Both sides of a robot's upper arm are open for assembly and need a lid, 8,000 a year in all. Each opening has a flat rim, rounded at 50 mm about one axis and 57 mm about another 175 mm away, with straight tangents between. Six M4 threads hold the lid. Three lie 44.5 mm from the first axis, at the far end and square to either side; three lie 51.5 mm from the second, one at the far end and two at 100° from it. On one side pulleys and a belt stand 11 mm out of the rim's plane, within 23 mm of each axis; on the other there are cables. A gasket 0.8 mm thick when squeezed lies between. The arm is washed down and people brush against it.

The rim and its screws are symmetrical about the line between the axes, so a symmetrical lid fits both sides and one die makes all 8,000. A380 pressure die casting gives the thin shell directly; only the rim is faced, for the gasket.

The shell is 2.5 mm thick and 22 mm high. With the gasket that leaves 9 mm over the pulleys. A 19 mm radius runs round the crown between the screws, so a sleeve slides off.

Each screw sits on a seat 8 mm above the rim, in a notch that opens outward through the side. The head thus lies almost wholly below the surface and a driver reaches it straight. The notches widen toward the top and the walls have 2° of draft, so the die opens in one direction with no slides. Cut plainly, the notches would leave sharp edges of about 90° in the crown, which can scratch whoever brushes past, so a 1 mm radius runs round the mouth of each. The foot of the notch's walls is rounded by 0.5 mm, so that this radius turns the corners unbroken; that leaves a flat 7.4 mm wide for the 7 mm screw head.

The model, in build123d:

```python
"""Arm cover."""

import math
from collections import namedtuple
from functools import cache
from build123d import *

COVER_WALL = 2.5
DRAFT = 1.5
CLEARANCE = {2.5: 2.9, 3: 3.4, 4: 4.5, 5: 5.5, 10: 11}
Belt = namedtuple("Belt", "pitch width length motor_teeth input_teeth input_bore")
BELTS = {"J1": Belt(5, 9, 260, 20, 34, 34), "J3": Belt(5, 9, 475, 26, 24, 12), "J4": Belt(3, 6, 225, 29, 42, 24), "J5": Belt(3, 6, 381, 22, 20, 8), "J6": Belt(3, 6, 252, 26, 20, 8)}


def pitch_radius(belt, teeth):
    return belt.pitch * teeth / (2 * math.pi)


def centres(joint):
    """The distance at which a stock belt lies taut on its two pulleys."""
    belt = BELTS[joint]
    a, b = pitch_radius(belt, belt.motor_teeth), pitch_radius(belt, belt.input_teeth)
    free = belt.length - math.pi * (a + b)
    return round((free + math.sqrt(free**2 - 8 * (a - b) ** 2)) / 4, 1)


def polar(radius, angle, centre=(0, 0)):
    return centre[0] + radius * math.cos(math.radians(angle)), centre[1] + radius * math.sin(math.radians(angle))


Lobes = namedtuple("Lobes", "head foot span waist")
SCREW_INSET = 5.5
ARM_LOBES = Lobes(50, 57, centres("J3"), 0)
ARM_COVER = 22
ARM_CROWN = 19
ARM_SCREWS = [*(polar(ARM_LOBES.head - SCREW_INSET, a) for a in (90, 180, -90)), *(polar(ARM_LOBES.foot - SCREW_INSET, a, (ARM_LOBES.span, 0)) for a in (-100, 0, 100))]


def top(z, x=0, y=0):
    return Plane((x, y, z), (1, 0, 0), (0, 0, 1))


def drafted(sketch, plane, height, edge=0, angle=DRAFT):
    """A pad that narrows as it rises from the plane, with its top edge rounded."""
    with BuildPart() as body:
        extrude(plane * sketch, height, dir=plane.z_dir)
        if angle:
            draft([f for f in body.faces() if abs(f.normal_at().dot(plane.z_dir)) < 0.01], plane, angle)
        if edge:
            fillet(body.faces().sort_by(Axis(plane.origin, plane.z_dir))[-1].edges(), edge)
    return body.part


def disc(d, at=(0, 0)):
    with BuildSketch() as sketch:
        with Locations(at):
            Circle(d / 2)
    return sketch.sketch


def lobed(lobes, inset=0):
    """The rim's outline, or one inset from it: the 50 mm end about the origin, the 57 mm end along x."""
    head, foot, far = lobes.head - inset, lobes.foot - inset, Vector(lobes.span, 0)
    with BuildSketch() as sketch:
        with BuildLine():
            if lobes.waist:
                waist = lobes.waist + inset
                x = (lobes.span**2 + (head + waist) ** 2 - (foot + waist) ** 2) / (2 * lobes.span)
                centre = Vector(x, math.sqrt((head + waist) ** 2 - x**2))
                a, b = centre.normalized() * head, far + (centre - far).normalized() * foot
                RadiusArc(a, b, -waist)
            else:
                out = Vector(polar(1, math.degrees(math.acos((head - foot) / lobes.span))))
                a, b = out * head, far + out * foot
                Line(a, b)
            mirror(about=Plane.XZ)
            ThreePointArc(a, (-head, 0), (a.X, -a.Y))
            ThreePointArc(b, (lobes.span + foot, 0), (b.X, -b.Y))
        make_face()
    return sketch.sketch


COVER_SEAT = 8
NOTCH_FOOT, NOTCH_EDGE = 0.5, 1  # radii at the foot of a notch's walls and round its mouth


def notch(point, toward, width, plane, height):
    """A round-ended slot from a screw outward, wider at its top and rounded at the foot of its walls."""
    with BuildSketch() as sketch:
        with Locations(Location(point, toward)):
            with Locations((8, 0)):
                SlotCenterToCenter(16, width)
    with BuildPart() as slot:
        add(drafted(sketch.sketch, plane, height, angle=-2))
        fillet(slot.faces().sort_by(Axis.Z)[0].edges(), NOTCH_FOOT)
    return slot.part


def cover_halves(outside, room, screws, size, seat_height):
    """The solid that the cavity forms and the one that the core forms."""
    rim = outside.faces().sort_by(Axis.Z)[0].outer_wire()
    ways = [rim.closest_points(Vertex(*p, 0))[0] - Vector(p) for p in screws]
    ways = [math.degrees(math.atan2(way.Y, way.X)) for way in ways]
    with BuildPart() as solid:
        add(outside)
        for point, way in zip(screws, ways):
            add(notch(point, way, 2 * size + 0.4, top(seat_height), 50), mode=Mode.SUBTRACT)
            add(drafted(disc(CLEARANCE[size], point), Plane.XY, seat_height, angle=-2), mode=Mode.SUBTRACT)
        # The mouths of the notches: the edges of the crown that lie wholly between the seats and the top.
        crown = [f for f in solid.faces() if f.bounding_box().max.Z > ARM_COVER - 0.1]
        fillet([e for f in crown for e in f.edges() if all(seat_height - 0.1 < (e @ t).Z < ARM_COVER - 0.1 for t in (0, 1))], NOTCH_EDGE)
    with BuildPart() as hollow:
        add(room)
        for point, way in zip(screws, ways):
            add(notch(point, way, 2 * size + 4, top(-1), 60), mode=Mode.SUBTRACT)
    return solid.part, hollow.part


def shell(outside, room):
    with BuildPart() as cover:
        add(outside)
        add(room, mode=Mode.SUBTRACT)
    return cover.part


@cache
def arm_cover_halves():
    bodies = [drafted(lobed(ARM_LOBES, wall), Plane.XY, ARM_COVER - wall, ARM_CROWN - wall, 2) for wall in (0, COVER_WALL)]
    return cover_halves(*bodies, ARM_SCREWS, 4, COVER_SEAT)


result = shell(*arm_cover_halves())
```
